In the floor of a disinfectant tank, a small valve feeds the basin below. Your part is its moving head: it presses a soft seal onto the seat and is lifted from below by a stem.

Datum: the seat's lip, on the valve's axis. The lip is 12 mm outside and 11 mm inside. The seal is a flat silicone ring, 14 mm across and 1.5 mm thick. The stem is 4 mm stainless rod with a shoulder level with the seal's top, then an M3 thread 7 mm long.

A spring pulls the valve shut with 0.55 N; it opens by 3 mm. A strainer surrounds it, 28 mm wide inside, with its ceiling 20 mm above the lip. The part stays submerged for years. 200 a year.

With only 0.55 N to seal, the force must reach the lip evenly: 0.55 N over 18 mm² is 30 kPa. So the underside is flat and 14 mm across, backing the whole seal, and the stem's shoulder stops against it without crushing the silicone.

I turn it from PP bar, which stands up to the disinfectant. The face and the threaded hole are cut in the same chucking and come out square to each other.

The M3 thread is 8 mm deep and blind. Nothing can leak down the stem through the head, as it could past a nut on a through hole.

At 12 mm high it leaves 4 mm of material over the thread. When open, its top is 16.5 mm above the lip, 3.5 mm short of the strainer. The top tapers to 8 mm across.

The part in build123d (millimetres):

```python
"""Poppet. z = 0 is its flat underside, 1.5 mm above the seat's lip when the valve is shut; z points up."""

from build123d import *

STEM_M = 3
STEM_THREAD_L = 7
POPPET_D = 14
POPPET_T = 12
POPPET_RIM = 8
DOWN = (Align.CENTER, Align.CENTER, Align.MAX)


def section(points):
    """Half the section of a round piece from (radius, z) corners; a third number rounds that corner."""
    with BuildSketch(Plane.XZ) as half:
        with BuildLine():
            Polyline(*[p[:2] for p in points], close=True)
        make_face()
        for r, z, edge in (p for p in points if len(p) == 3):
            fillet(half.vertices().sort_by_distance((r, z, 0))[0], edge)
    return half.sketch


def bore(places, d, depth):
    with Locations(*places):
        Cylinder(d / 2, depth, align=DOWN, mode=Mode.SUBTRACT)


with BuildPart() as poppet:
    revolve(section([(0, 0), (POPPET_D / 2, 0), (POPPET_D / 2, POPPET_RIM), (POPPET_D / 2 - 3, POPPET_T), (0, POPPET_T)]), Axis.Z)
    bore([Rot(180, 0, 0)], STEM_M, STEM_THREAD_L + 1)

result = poppet.part
```
